A motor drives a coil winder's spindle through an 8 x 5 mm V-belt that is moved by hand between two ratios, about 1.5 to 1 and 1 to 1. The spindle's pulley has datum diameters of 48 and 56 mm (2.5 mm below the belt's back), in planes 5.5 and 17 mm outward from the shoulder of the motor's shaft; that shaft is 16 mm across and 22.5 mm long, with a 5 x 5 x 16 mm key. Torque is 1.2 N m, twice that at starting, at up to 3,030 rpm, and both strands together pull with about 160 N. One belt must serve both ratios with little shift of the motor. Make 2,000 a year.

The ratios fix the datum diameters: 48 mm opposite 48, and 37 mm opposite 56, which is 1.51 to 1. Their sums, 96 and 93 mm, are so close that one belt fits both pairs.

The small groove decides the material. Its floor is 12.5 mm from the axis and the corners of the keyway 10.6 mm, so only 1.9 mm is left. I use C45 steel there rather than cast iron.

Bore and grooves are turned in one chucking, so the belt runs true, and the keyway is broached. The grooves have 34° flanks and lie 3.5 mm deeper than the belt, which therefore wedges on its sides and never touches the floor. The rims are 50 and 39 mm across, and the belt's back stands 1.5 mm proud of them.

An M4 set screw in the floor of the larger groove presses on the key, out of the belt's way.

The part in build123d (millimetres):

```python
"""Motor pulley."""

from math import radians, tan
from build123d import *

UP = (Align.CENTER, Align.CENTER, Align.MIN)
DOWN = (Align.CENTER, Align.CENTER, Align.MAX)
LAND_Y = 76
BELT_W = 8
GROOVE_ANGLE = 34
GROOVE_DEPTH = 8.5
MOTOR_PROUD = 1.5
PULLEY_Y, STEP_Y, GROOVE_Y = -LAND_Y, -87, (-81.5, -93)
MOTOR_STEPS = (50, 39)
MOTOR_PULLEY_L = 22.5
MOTOR_PULLEY_EDGE = 0.8
KEYS = {12: (4, 2.5, 1.8), 16: (5, 3, 2.3)}  # DIN 6885: width, depth in shaft, depth in hub
SHAFT_END_D = 16


def section(*points):
    """A half section (radius, z) to revolve about z."""
    with BuildSketch(Plane.XZ) as half:
        Polygon(*points, align=None)
    return half.sketch


def belt_half_width(depth):
    """Half the width of the belt, and of its groove, at a depth below the belt's back."""
    return BELT_W / 2 - depth * tan(radians(GROOVE_ANGLE / 2))


def pulley_body(steps, proud, length, bore, edge):
    """Two grooved steps, a keyed H7 bore, and an M4 set screw in the floor of the inner groove."""
    width, _, depth = KEYS[bore]
    mouth, floor = belt_half_width(proud), belt_half_width(GROOVE_DEPTH)
    with BuildPart() as pulley:
        Cylinder(steps[0] / 2, PULLEY_Y - STEP_Y, align=UP)
        with Locations((0, 0, length)):
            Cylinder(steps[1] / 2, length - PULLEY_Y + STEP_Y, align=DOWN)
        fillet(pulley.edges().sort_by(Axis.Z)[-1], edge)
        chamfer(pulley.edges().sort_by(Axis.Z)[0], 0.5)
        for d, y in zip(steps, GROOVE_Y):
            rim, root, z = d / 2, d / 2 + proud - GROOVE_DEPTH, PULLEY_Y - y
            revolve(section((rim, z - mouth), (rim, z + mouth), (root, z + floor), (root, z - floor)), Axis.Z, mode=Mode.SUBTRACT)
        with BuildSketch():
            Circle(bore / 2)
            Rectangle(bore / 2 + depth, width, align=(Align.MIN, Align.CENTER))
        extrude(amount=length, mode=Mode.SUBTRACT)
        with Locations(Pos(0, 0, PULLEY_Y - GROOVE_Y[0]) * Rot(0, 90, 0)):
            Cylinder(4 / 2, steps[0], align=UP, mode=Mode.SUBTRACT)
    return pulley.part


with BuildPart() as pulley:
    add(pulley_body(MOTOR_STEPS, MOTOR_PROUD, MOTOR_PULLEY_L, SHAFT_END_D, MOTOR_PULLEY_EDGE))

result = pulley.part
```
